The plunger of a solenoid gas valve moves in a closed tube that keeps the gas in while the coil sits outside. Design that tube, with the foot that fixes it to the block.

Heights are from the pocket floor. The pocket is threaded M22 x 1 from its mouth at 6.6 down to 2.0, with a 20.95 bore below. A ring 17 across stands 3.8 high; the foot must seat on it and leave 1.15 above the floor for an 18 x 1.5 O-ring outside the ring.

The plunger is 7.5 in diameter, with 0.25 side clearance wanted. A spring hub, 9.6 across, lies on its collar with its top at 3.82; the tube must stop it after 0.3 of lift. A steel pole with a 7.96 spigot enters the top from 23.1 down to 19.1. The coil parts have 9.8 bores and start at 7.0. All sizes in mm. Air at 69 bar, proof 104 bar; 3,000 a year.

Magnetic flux has to cross the wall instead of running along it, so the tube is non-magnetic 316L, turned in one piece with its foot.

The bore is 8.0 mm for the plunger's 0.25 mm clearance, and the outside 9.6 mm to pass the coil. At 104 bar the 0.8 mm wall sees about 58 MPa; the 2.88 mm thick foot sees about 170 MPa, close to the yield of annealed 316L, and needs a proof test.

The foot has the M22 x 1 thread above a plain 20.75 mm land. The land is 2.5 mm high, so it clears the run-out of the pocket's thread and leaves only 0.1 mm behind the O-ring.

A 17.05 mm recess, 2.65 mm deep, seats on the ring and sets the O-ring's gap. Inside it a 13.4 mm chamber goes 0.32 mm deeper; its roof meets the spring hub after 0.3 mm of lift.

Four blind 2.5 mm holes in the foot's top take a pin socket.

The model, in build123d:

```python
"""Stem tube, drawn from the foot's underside, 1.15 above the pocket floor.
POCKET_Z and JET_Z are heights from the block's underside."""

from math import radians, tan
from build123d import *

FOOT = 22
EDGE = 0.3
POCKET_Z = 22
JET_Z = 22.5
LIFT = 0.3
PRELOAD = 0.2
AIR_GAP = 0.9  # so wide that the springs outgrow the magnet's pull
JET_HEAD_H = 1.2
LIP_H = 0.5
PLUNGER_L = 16
TIP_H = 0.3
COLLAR_H = 1.2
SPRING_T = 0.12
RECESS_D = 17.05
RING_LIP = 0.3
CHAMBER_D = 13.4
GLAND_H, LAND_D, LAND_H, FOOT_H = 1.15, 20.75, 2.5, 5.85  # the plain land clears the run-out of the pocket's thread
STEM_D, STEM_BORE, PINS, PIN_D, PIN_DEEP, PIN_SPAN = 9.6, 8, 4, 2.5, 1.8, 16.4
SPIGOT_L = 4
LIP_Z = JET_Z + JET_HEAD_H + LIP_H
LEDGE_Z = LIP_Z + TIP_H - PRELOAD - POCKET_Z
RING_H = LEDGE_Z + COLLAR_H + RING_LIP
STEM_Z, POLE_Z = POCKET_Z + GLAND_H, LIP_Z + PLUNGER_L + AIR_GAP
RECESS_H, STEM_H = RING_H - GLAND_H, POLE_Z + SPIGOT_L - STEM_Z
CHAMBER_H = LIP_Z + TIP_H + COLLAR_H + SPRING_T + LIFT - STEM_Z  # its non-magnetic roof ends the lift


def section(*points):
    """Half section of a round piece, from (diameter, z) points."""
    with BuildSketch(Plane.XZ) as s:
        Polygon(*[(d / 2, z) for d, z in points], align=None)
    return s.sketch.faces()


def drilled(*steps, point=140):
    """A hole down from z = 0 in (diameter, depth) steps; it ends in a point of that angle."""
    points, top = [(0, 0)], 0
    for d, depth in steps:
        points += [(d, -top), (d, -depth)]
        top = depth
    with BuildPart() as p:
        revolve(section(*points, (0, -top - d / 2 * tan(radians(90 - point / 2)))), Axis.Z)
    return p.part


lead = (FOOT - LAND_D) / 2
with BuildPart() as p:
    revolve(section((RECESS_D + 2 * EDGE, 0), (LAND_D, 0), (LAND_D, LAND_H - lead), (FOOT, LAND_H), (FOOT, FOOT_H),
                    (STEM_D, FOOT_H), (STEM_D, STEM_H), (STEM_BORE, STEM_H), (STEM_BORE, CHAMBER_H), (CHAMBER_D, CHAMBER_H),
                    (CHAMBER_D, RECESS_H), (RECESS_D, RECESS_H), (RECESS_D, EDGE)), Axis.Z)
    with Locations((0, 0, FOOT_H)), PolarLocations(PIN_SPAN / 2, PINS):
        add(drilled((PIN_D, PIN_DEEP)), mode=Mode.SUBTRACT)  # for a pin socket

result = p.part
```
